A small robot joint turns in one slim crossed roller bearing. This part presses the bearing's inner ring onto the output disc. Measure from the disc's end face.
- The inner ring is 50 mm in bore and 55.3 mm outside. It stands 0.15 mm above the disc's face, or as little as 0.075 mm, since its width varies.
- The fixed outer ring starts at 55.7 mm and must not be touched.
- The gear's 42 mm boss lies on the other side. Its six M3 screws, on a 33 mm circle with the first at 30°, pull everything together. Three 4 mm dowels pass through on the same circle at 0°, 120° and 240°.
- An 11 mm tube runs through the middle.
- Tilting load: 5.5 N m at rest, without the ring lifting.
- 200 a year, with no room for further screws.

The ring's width varies by half of the gap, so a rigid clamp could not rest on both the ring and the disc. I use the part as a spring. The gear's screws pull its middle down onto the disc, and its rim bends over the step and presses on the ring.

To keep the ring from lifting, the rim needs 2 × 5.5 / 0.026 = 423 N. I estimate 600 N or more from a 2 mm steel disc at the smallest gap, still to be tested.

It is a flat disc cut by laser from stainless sheet and deburred. The outside is 54 mm, so it covers most of the inner ring's face and stays 0.85 mm inside the outer ring. The centre hole is 11.5 mm. Six 3.4 mm holes pass the screws and three 4.4 mm holes clear the dowels, which locate the gear and not the clamp.

CAD program (FreeCAD, mm):

```python
"""Bearing clamp 80. The flexspline's screws dish it until its middle lies on the tool disc; its rim then presses the inner ring with 600 N or more"""

import math
import FreeCAD as App
import Part
from FreeCAD import Vector

M3 = 3
CLEAR = {M3: 3.4}  # ISO 273
SLIP = 0.2
SMALL = dict(bearing=(50, 61, 5), dowel=(4, 10, 4))
GEAR_R = 16.5
GEAR_SCREWS = 6
CLAMP_T = 2
TUBE_D = 11


def polar(r, angle):
    return r * math.cos(math.radians(angle)), r * math.sin(math.radians(angle))


def circle(r, count, start=0):
    return [polar(r, start + 360 * k / count) for k in range(count)]


def rods(d, z0, z1, spots=((0, 0),)):
    """Cylinders from z0 to z1 at the spots."""
    return [Part.makeCylinder(d / 2, abs(z1 - z0), Vector(x, y, min(z0, z1))) for x, y in spots]


GEAR_SPOTS = circle(GEAR_R, GEAR_SCREWS, 30)
GEAR_DOWEL_SPOTS = circle(GEAR_R, 3)

clamp = rods(SMALL["bearing"][0] + 4, 0, CLAMP_T)[0]
holes = rods(TUBE_D + 0.5, 0, CLAMP_T)
holes += rods(CLEAR[M3], 0, CLAMP_T, GEAR_SPOTS)
holes += rods(SMALL["dowel"][0] + 2 * SLIP, 0, CLAMP_T, GEAR_DOWEL_SPOTS)
clamp = clamp.cut(holes)

result = clamp
Part.show(result)
```
